Two flat links, 3 mm thick, lift the edge of a tilting camera, and this pin joins their lower ends. It turns in a 6 mm hole through a lug 25 mm wide on the camera. The links' upper ends hang on a pin 30 mm long and must stand 0.1 mm clear of each of its ends. Each link is held to this pin by a countersunk M3 × 10 screw and must not work loose. The pair lifts with up to 138 N, while the lug turns about 21° against the links, outdoors and without regular oiling. Sixteen a year.

Length is what matters most here, because the pin is also the spacer between the links. At 30.2 mm it holds them parallel and 0.1 mm off each end of the upper pin, so they swing freely without rattling.

It is turned from 303 stainless, which needs no coating that could wear in the hole. The diameter is 5.97 mm, leaving 0.03 mm of play in the lug.

Each end has an M3 thread 8.5 mm deep. The screws pass 3 mm of link and use 7 mm of it, and about 10 mm of solid pin remains in the middle. Friction in the lug twists the pin to and fro against the links, and nothing in a plain thread stops the screws from working loose, so both go in with medium-strength threadlocker, of a grade that cures on stainless steel. The links clamp flat on the end faces, so the pin turns with them and wears only in the long bearing in the lug. Between lug and link the pin stands free for 2.6 mm; 69 N in the middle of each link, 4.1 mm from the lug, bends the hollow end with about 14 MPa. Chamfers of 0.3 mm help it into the hole.

The model, in build123d:

```python
"""Link pin."""

from functools import cache
from math import hypot
from build123d import *

PITCH = {2: 0.4, 2.5: 0.45, 3: 0.5, 4: 0.7, 5: 0.8, 6: 1, 8: 1.25, 12: 1.75, 16: 2}
LINK_FLOAT = 0.1
LINK_PIN = 6
LINK_PIN_L = 30
TILT_PLAY = 0.03
LINK_SCREW = (4, 4, 3)  # the upper pin's shoulder screws: shoulder, its length, and thread; this pin shares only the thread
HANG = (Align.CENTER, Align.CENTER, Align.MAX)
FLIP = Rot(180, 0, 0)


def above(points, z):
    """Places on a face that looks up; z of each place points out of the metal."""
    return [Pos(x, y, z) for x, y in points]


def below(points, z):
    return [Pos(x, y, z) * FLIP for x, y in points]


def drill(places, d, depth):
    with Locations(*places):
        Cylinder(d / 2, depth, align=HANG, mode=Mode.SUBTRACT)


def tap(places, d, depth, blind=True, run_out=3):
    """A metric thread; a blind one is drilled `run_out` pitches deeper."""
    drill(places, d, depth)
    if blind:
        drill(places, d - PITCH[d], depth + run_out * PITCH[d])


def outline(points, plane=Plane.XY):
    """A closed outline; a point (x, y, radius) is rounded."""
    with BuildSketch(plane) as sketch:
        with BuildLine():
            Polyline(*(p[:2] for p in points), close=True)
        make_face()
        for x, y, radius in (p for p in points if len(p) == 3):
            fillet(sketch.vertices().sort_by_distance((x, y))[0], radius)
    return sketch.sketch


def broken(profile):
    """A turned profile; a point (r, z, size) gets a chamfer of that size."""
    points = []
    for last, (r, z, *size), following in zip([profile[-1], *profile], profile, [*profile[1:], profile[0]]):
        for other in (last, following) if size else ():
            share = size[0] / hypot(other[0] - r, other[1] - z)
            points.append((r + (other[0] - r) * share, z + (other[1] - z) * share))
        if not size:
            points.append((r, z))
    return points


def turn(profile, mode=Mode.ADD):
    revolve(outline(broken(profile), Plane.XZ), axis=Axis.Z, mode=mode)


def pin_profile(length):
    radius = (LINK_PIN - TILT_PLAY) / 2
    return [(0, -length / 2), (radius, -length / 2, 0.3), (radius, length / 2, 0.3), (0, length / 2)]


LINK_SPAN = LINK_PIN_L + 2 * LINK_FLOAT
LOWER_PIN = pin_profile(LINK_SPAN)


def tapped_pin(profile):
    turn(profile)
    tap([*below([(0, 0)], profile[0][1]), *above([(0, 0)], profile[-1][1])], LINK_SCREW[2], 8.5)


@cache
def make_link_pin():  # joins the lower ends of two links, and turns in the camera's lug; its screws go in with medium-strength threadlocker
    with BuildPart() as pin:
        tapped_pin(LOWER_PIN)
    return pin.part


result = make_link_pin()
```
